Joins the load of a rodless air cylinder to its two pistons through the barrel's slot. Datum: mid-length x 0; z from the barrel's base, in mm.
- Load plate at z 103.5: M6 at x ±50 and ±100, y ±13.5.
- Barrel: bore 50 at z 50; throat 5.5 wide at z 77; slot 8.6 wide above; top z 83.
- Side guides in the slot, 1.95 thick, 5.85 high, at z 80.8, with 0.3 play in all; 3.6 peg at x 0. Ramp tangs enter the neck's ends to x ±39.
- Bearing strips on z 83, y ±15: 4 wide below, 6 above, 3.5 high.
- Pistons push at x ±85: stubs 34.92 × 18, 6 mm cross pins 9 in.
- Outer band, 18 wide, passes over the neck at z 88; inner band, 14 wide, under it, top at z 68.
- Magnets 20 × 6 × 5 at z 50, both sides.
- End pieces: M6 at y ±13, z 96.5.
- 1,571 N along x and 400 N across, at the top; 1,000 a year.

The slot decides this part. After two guides and 0.3 mm of play, 8.6 mm leaves a neck 4.4 mm thick, too thin for a screwed joint. So load table, neck and yoke are one extruded section in 6063-T6, sawn and milled.

The neck is 96 mm long. At its weakest, between the tang slots and less the peg hole, 74.5 mm remain. The side load, 22.7 mm higher, bends it most: 400 × 22.7 × 6 / (74.5 × 4.4²) = 38 MPa.

The outer band has a tunnel 20 × 3 mm above the neck, and the inner band a roof at z 68.5, 0.5 mm above it. Beyond the neck a 20 mm wide opening, cut from below, lets the two bands come together again.

Sockets of 35 mm centre the piston stubs with 0.08 mm of play. The table is 230 mm long, which leaves 15 mm beyond the outer load bolts. Its underside runs 1 mm above the barrel, on the strips in their dovetail grooves. Three 9 mm cross holes also take M8 bolts.

The model, in build123d:

```python
"""Carriage."""

from collections import namedtuple
from math import radians, tan
from build123d import *

SIDE = 83
AXIS_Z = 50
SLOT_W = 8.6
EDGE = 0.5
CARRIAGE_L, CARRIAGE_W, CARRIAGE_TOP_W = 230, 40, 39
CARRIAGE_Z, STEP_Z, CARRIAGE_TOP = 84, 96.5, 103.5
RELIEF_W, RELIEF_DEEP = 16, 0.5
CROSS_X, LOAD_X, LOAD_Y = (-70, 0, 70), (-100, -50, 50, 100), 13.5
NECK_L, NECK_W = 96, 6
YOKE_L, YOKE_D, YOKE_BORE, YOKE_GAP = 170, 48, 34.2, 22
SOCKET_D, SOCKET_L = 35, 19  # bored in the yoke's ends, to centre the pistons
TUNNEL_W, TUNNEL_Z, TUNNEL_H, TUNNEL_R = 20, 89, 3, 8.5  # the outer band's way
ROOF_W, ROOF_Z = 15.5, 68.5  # the inner band's way
STRIP_Y, STRIP_W, STRIP_BACK, STRIP_H = 15, 4, 6, 3.5
SIDE_STRIP_Z, SIDE_STRIP_T, SIDE_GROOVE_W = 80.8, 1.95, 6
WEB_T = SLOT_W - 2 * SIDE_STRIP_T - 0.3  # the neck between its grooves; it leaves 0.3 of play in the slot
WEB_H = 8.5  # from the side strips' top down through the throat
WEB_Z = SIDE_STRIP_Z + (SIDE_GROOVE_W - WEB_H) / 2
PEG_X = NECK_L / 2 - SIDE_GROOVE_W
PEG_D = 3.6
MAGNET_L = 20
MAGNET_W = 6
MAGNET_Y = 18.5
POCKET_W = MAGNET_W + 0.2
WIPER_SCREW_Y = 13
PIN_X = -9
PIN_D = 6
Drilling = namedtuple("Drilling", "name d depth size length pitch seat seat_depth chamfer", defaults=[0] * 6)
POINT = tan(radians(20)) / 2  # height of a drill's point, by its diameter
LOAD_TAP = Drilling("load threads", 5, 12, 6, 10, 1, chamfer=EDGE)
WIPER_TAP = Drilling("wiper screw threads", 5, 10.5, 6, 9, 1)
CROSS_HOLE = Drilling("cross holes", 9, CARRIAGE_W + 1)
PIN_HOLE = Drilling("pin holes", PIN_D, YOKE_D + 1)
PEG_HOLE = Drilling("peg hole", 3.3, WEB_T + 2, PEG_D - 0.1, WEB_T + 1)
BOTH = (1, -1)
DOWN = (0, 0, -1)
ON_BASE = (Align.CENTER, Align.CENTER, Align.MIN)
UNDER = (Align.CENTER, Align.CENTER, Align.MAX)
WIPER_SCREWS = [(s * WIPER_SCREW_Y, STEP_Z) for s in BOTH]
CARRIAGE_HOLES = [
    *[(CROSS_HOLE, (x, -CARRIAGE_W / 2, STEP_Z), (0, 1, 0)) for x in CROSS_X],
    *[(PIN_HOLE, (s * (YOKE_L / 2 + PIN_X), -YOKE_D / 2, AXIS_Z), (0, 1, 0)) for s in BOTH],
    (PEG_HOLE, (0, -WEB_T / 2, SIDE_STRIP_Z), (0, 1, 0)),
    *[(LOAD_TAP, (x, s * LOAD_Y, CARRIAGE_TOP), DOWN) for s in BOTH for x in LOAD_X],
    *[(WIPER_TAP, (s * CARRIAGE_L / 2, y, z), (-s, 0, 0)) for s in BOTH for y, z in WIPER_SCREWS],
]


def drill(holes):
    """Cuts the holes into the part that is being built."""
    for hole, mouth, way in holes:
        face = Plane(mouth, z_dir=way)
        with Locations(face):
            for d, depth in ((hole.d, hole.depth), (hole.size, hole.length), (hole.seat, hole.seat_depth)):
                if d:
                    Cylinder(d / 2, depth, align=ON_BASE, mode=Mode.SUBTRACT)
            if hole.chamfer:
                rim = hole.size / 2 + hole.chamfer
                Cone(rim, 0, rim, align=ON_BASE, mode=Mode.SUBTRACT)
        with Locations(face.offset(hole.depth)):
            Cone(hole.d / 2, 0, hole.d * POINT, align=ON_BASE, mode=Mode.SUBTRACT)


def span(u0, u1, v0, v1, mode=Mode.ADD):
    """A rectangle by its limits, in the sketch that is being drawn."""
    with Locations(((u0 + u1) / 2, (v0 + v1) / 2)):
        Rectangle(abs(u1 - u0), abs(v1 - v0), mode=mode)


def outline(*points, mode=Mode.ADD):
    """A polygon, anticlockwise, in the sketch that is being drawn."""
    Polygon(*points, align=None, mode=mode)


def strip_section(play=0):
    """A dovetail, standing on the barrel's deck."""
    foot, back = STRIP_W / 2 + play, STRIP_BACK / 2 + play
    return [(-foot, 0), (foot, 0), (back, STRIP_H), (-back, STRIP_H)]


def carriage_section():
    with BuildSketch() as section:
        span(-CARRIAGE_W / 2, CARRIAGE_W / 2, CARRIAGE_Z, STEP_Z)
        span(-CARRIAGE_TOP_W / 2, CARRIAGE_TOP_W / 2, STEP_Z, CARRIAGE_TOP)
        span(-NECK_W / 2, NECK_W / 2, AXIS_Z, CARRIAGE_Z)
        with Locations((0, AXIS_Z)):
            Circle(YOKE_D / 2)
            Circle(YOKE_BORE / 2, mode=Mode.SUBTRACT)
        span(-YOKE_GAP / 2, YOKE_GAP / 2, 0, AXIS_Z, Mode.SUBTRACT)
        span(-ROOF_W / 2, ROOF_W / 2, AXIS_Z, ROOF_Z, Mode.SUBTRACT)
        with Locations((0, TUNNEL_Z)):
            Rectangle(TUNNEL_W, TUNNEL_H, mode=Mode.SUBTRACT)
        fillet([v for v in section.vertices() if abs(v.Y - STEP_Z) > 1], 0.6)
        span(-RELIEF_W / 2, RELIEF_W / 2, CARRIAGE_TOP - RELIEF_DEEP, CARRIAGE_TOP, Mode.SUBTRACT)
        with Locations(*[(s * STRIP_Y, SIDE) for s in BOTH]):
            outline(*strip_section(0.3), mode=Mode.SUBTRACT)
    return section.sketch


with BuildPart() as carriage:
    with BuildSketch(Plane.YZ):
        add(carriage_section())
    extrude(amount=CARRIAGE_L / 2, both=True)
    with BuildSketch():  # room for the pistons
        span(YOKE_L / 2, CARRIAGE_L, -YOKE_D, YOKE_D)
        mirror(about=Plane.YZ)
    extrude(amount=CARRIAGE_Z, mode=Mode.SUBTRACT)
    with BuildSketch(), GridLocations(NECK_L + CARRIAGE_L, 0, 2, 1):  # the bands part before the neck
        RectangleRounded(CARRIAGE_L, TUNNEL_W, TUNNEL_R)
    extrude(amount=TUNNEL_Z, mode=Mode.SUBTRACT)
    with Locations(*[Plane((s * YOKE_L / 2, 0, AXIS_Z), z_dir=(s, 0, 0)) for s in BOTH]):
        Cylinder(SOCKET_D / 2, SOCKET_L, align=UNDER, mode=Mode.SUBTRACT)
    for s in BOTH:
        with BuildSketch(Plane.XZ.offset(s * WEB_T / 2)), Locations((0, WEB_Z)):  # side strip's groove
            Rectangle(YOKE_L, WEB_H)
        with BuildSketch(Plane.XZ.offset(s * MAGNET_Y)), Locations((0, AXIS_Z)):  # magnet's pocket
            SlotCenterToCenter(MAGNET_L, POCKET_W)
        extrude(amount=s * YOKE_D, mode=Mode.SUBTRACT)
    with BuildSketch(Plane.XZ), Locations(*[(s * NECK_L / 2, SIDE_STRIP_Z) for s in BOTH]):  # for the ramps' tangs
        SlotCenterToCenter(NECK_L - 2 * PEG_X, SIDE_GROOVE_W)
    extrude(amount=NECK_W, both=True, mode=Mode.SUBTRACT)
    drill(CARRIAGE_HOLES)

result = carriage.part
```
